This piece fills the gap between the base and each of the two pockets that take the truck's tines. It sets the pocket's distance and keeps it straight.

Measured outward from the base's side: an 8 mm bracket plate lies against the base, and the pocket's inner wall must stand at 58 mm. The pocket is 1,000 mm long and 90 mm high, its underside 55 mm above the ground. Ribs at four places along it, above and below this piece, carry the vertical load and will be cut to suit.

What remains is sideways: 1.3 kN when the truck leans 3 degrees, and knocks of about 5 kN when a driver enters crookedly. Outdoors, wet. We build 20 machines, so 40 pieces.

Only the 50 mm gap is fixed, and square tube of that size is a stock section. I saw S355 tube, 50 × 50 with 3 mm walls, to 1,000 mm, the pocket's own length. That gives a straight seam along both neighbours and no machining.

Solid bar would weigh about 20 kg and gain nothing. A 5 kN knock spread over 100 mm passes through the two level walls at 5,000 / (2 × 3 × 100) = 8 MPa.

The height of 50 leaves 40 mm of the pocket's wall free above it, where the upper ribs can take hold. The ends stay open, so no vent is needed for welding and rain runs out.

The part in CadQuery (millimetres):

```python
"""Pocket spacer, drawn on end: z runs along the pocket from one end of the tube, and the origin is the middle of its section."""

import cadquery as cq

VENT = 5
TUBE_WALL = 3
POCKET_L = 1000
SPACER = 50

w = SPACER
h = SPACER
length = POCKET_L
wall = TUBE_WALL
vent = False

tube = cq.Workplane("XY").rect(w, h).extrude(length).edges("|Z").fillet(2 * wall)
bore = (
    cq.Workplane("XY")
    .rect(w - 2 * wall, h - 2 * wall)
    .extrude(length)
    .edges("|Z")
    .fillet(wall)
)
tube = tube.cut(bore)

if vent:
    tube = tube.cut(
        cq.Workplane("XZ", origin=(0, h / 2, length / 2))
        .circle(VENT / 2)
        .extrude(wall)
    )

result = tube
```
